- Crosses a cabinet from wall to wall and carries one end of an upright mounting plate with switchgear; two bars share about 15 kg.
- Datum: cabinet centreline and the plate's back face.
- Walls: 1.5 mm sheet, inner faces 567 mm apart. The bar is welded to them.
- Plate: 480 mm wide, 2.5 mm thick, with 6 mm holes 225 mm either side of the centreline for M5 × 10 screws. These are driven from the plate's front, with no access behind.
- The plate must come out again for service.
- Earthed steel cabinet, indoors. 200 a year.

Access only from the front means the thread must be in the bar. At 5 mm thick, S235 gives M5 one full diameter of thread, and the 10 mm screws still reach right through it after the 2.5 mm plate.

Thin cabinet walls would make a poor joint with the bar's bare end. So both ends are folded forward into flanges 35 mm long, which lie flat on the walls and spread the weld. The flanges pass beside the plate with about 38 mm to spare.

The strip is 30 mm wide and stands upright, so the plate's weight bends it in its stiff direction. It is laser cut, folded with a 5 mm inner radius, tapped in a jig, then welded in and powder-coated. Both threads are plugged for the coating, since powder on their flanks would jam the screws. The jig keeps the two threads 450 mm apart to match the plate.

CAD program (FreeCAD, mm):

```python
"""Panel bar. Carries the mounting plate on z = 0; its ends are folded to lie on the side panels"""

import FreeCAD as App
import Part
from FreeCAD import Vector

SIDES = (-1, 1)
CAB_W = 570
SHEET = 1.5
INNER_X = CAB_W / 2 - SHEET
PANEL_W = 480
PANEL_BAR_T = 5


def block(x, bottom, radius):
    """Block from -x to x and up to z = 30, with its two lower edges along y rounded."""
    box = Part.makeBox(2 * x, 30, 30 - bottom, Vector(-x, -15, bottom))
    edges = [e for e in box.Edges
             if abs(e.CenterOfMass.y) < 0.01 and abs(e.CenterOfMass.z - bottom) < 0.01]
    return box.makeFillet(radius, edges)


bar = block(INNER_X, -PANEL_BAR_T, 2 * PANEL_BAR_T).cut(block(INNER_X - PANEL_BAR_T, 0, PANEL_BAR_T))
holes = [Part.makeCylinder(5 / 2, PANEL_BAR_T, Vector(s * (PANEL_W / 2 - 15), 0, 0), Vector(0, 0, -1))
         for s in SIDES]

result = bar.cut(holes)
Part.show(result)
```
